A processor module in a sealed outdoor housing gives off 5 W and has no fan. This part carries the heat from the chip to the air inside. Datum: centre of the chip, x forward and y across.

1. The chip is 23 x 23 mm. A soft pad of 3 W/mK, squeezed to 1.6 mm, lies between it and this part.
2. The chip stays within 35 K of the air inside.
3. Four bosses for 2.9 mm screws at (±20, ±64).
4. Four other bosses, 6.1 mm across, pass through this level at (±26, ±50) to hold the circuit board. The board is 70 x 110 mm, centred on the chip, and lies 3.8 mm under this part.
5. Room: 39 mm forward and back, 124 mm to each side, and 13 mm above the pad.
6. 50,000 a year.

With no fan, surface is what counts, so I fill most of the room: 70 x 230 mm. Both faces together have 0.032 m², but the circuit board shuts off 70 x 110 mm of the underside, so I count only 0.0245 m². At about 10 W/m²K, 5 W warms that by 20 K. The pad adds 5 K, and spreading the heat out to the ends through 2 mm of aluminium about 6 K more. That makes some 31 K against the 35 K allowed, to be confirmed by test.

The 10 W/m²K counts on radiation, which bare aluminium hardly gives. The plate is therefore anodised black.

It stays flat. Fins would need an extrusion or a casting, while this is pierced and blanked from sheet in one stroke. The screw holes are 3.2 mm. The holes for the board's bosses are 8 mm, which leaves 0.9 mm all round, so only the four screws locate the plate. Corners have a 4 mm radius.

CAD program (FreeCAD, mm):

```python
"""Heat spreader. The vision board's bosses pass through it."""

import FreeCAD as App
import Part
from FreeCAD import Vector

SMALL_CLEAR = 3.2
VISION_HOLES = [(x, y) for x in (-26, 26) for y in (-50, 50)]
SPREADER, SPREADER_T, SPREADER_HOLES, SPREADER_CLEAR = (70, 230), 2, [(x, y) for x in (-20, 20) for y in (-64, 64)], 8


def pins(spots, z0, z1, d):
    """Round posts or core pins, d across, from z0 up to z1."""
    return [Part.makeCylinder(d / 2, z1 - z0, Vector(x, y, z0)) for x, y in spots]


def plate(size, holes, t, r, hole_d=SMALL_CLEAR):
    width, length = size
    board = Part.makeBox(width, length, t, Vector(-width / 2, -length / 2, 0))
    corners = [e for e in board.Edges if e.BoundBox.ZLength > t / 2]
    board = board.makeFillet(r, corners)
    return board.cut(pins(holes, 0, t, hole_d))


spreader = plate(SPREADER, SPREADER_HOLES, t=SPREADER_T, r=4)
spreader = spreader.cut(pins(VISION_HOLES, 0, SPREADER_T, SPREADER_CLEAR))

result = spreader
Part.show(result)
```
